- Purpose: a pair of these holds the tail of a linear actuator that lifts a mower deck. There are two pairs per machine, so 800 pieces a year.
- Datum: the axis of the tail's 12 mm pin.
- The pair is welded to the top of a 40 mm square steel rail, 158 below the pin. The rail ends 68 behind it. Its corners have a 4 mm radius. The pair's middle lies 7.5 outboard of the rail's, so the outer piece stands over the rounded corner and 0.5 past the rail's side.
- With the deck high, a crank of the lift passes beside the outer piece's foot, 2.5 off the rail's side.
- The tail is 16 wide and swings about 3 degrees. The pair stands 18 apart.
- The actuator's body begins 34 ahead of the pin, where it reaches 28 above and below its axis. From 41 ahead it reaches up to 33.
- Load: the actuator can push with 3 kN, nearly level, so each piece takes 1.5 kN toward the rear.
- Rain, dust and hosing down.

A level push 158 mm above the rail makes bending the main load, so the piece widens toward its foot. It is laser-cut from 4 mm S235 and welded on edge. Under the outer piece, the rail's rounded corner leaves a groove that opens to 4 mm at the rail's side. It has to be filled with weld along the whole foot, and the weld dressed flush with the piece, because the crank passes only 2 mm from it.

Round the pin it has a 17 mm radius. The rear edge drops straight down, and the front edge slopes forward to a foot 93 mm long. With 1.5 kN at the pin, the stress stays near 44 MPa over the lower half, because the width grows with the moment. The slope also passes beneath the actuator's body and leaves it about 5 mm.

The hole is 12.3 mm. That clearance lets the pin enter two plates that were welded separately and may not line up exactly. A reamed hole would need machining after welding, and the pin hardly turns here. The small plates are tumbled to break their edges, then powder-coated with the frame.

The part in build123d (millimetres):

```python
"""Anchor plate. Two of these stand on each rail and hold the actuator's tail."""

from build123d import *

TUBE = 40
RAIL_Z = 378
RAIL_TOP = RAIL_Z + TUBE / 2
PIN_D = 12
EAR_T = 4
ANCHOR_Z = 556

with BuildPart() as plate:
    foot = RAIL_TOP - ANCHOR_Z
    with BuildSketch():
        with BuildLine():
            crown = CenterArc((0, 0), 17, 0, 160)
            Polyline(crown @ 1, (-76, foot), (17, foot), crown @ 0)
        make_face()
        Circle(PIN_D / 2 + 0.15, mode=Mode.SUBTRACT)
    extrude(amount=EAR_T / 2, both=True)

result = plate.part
```
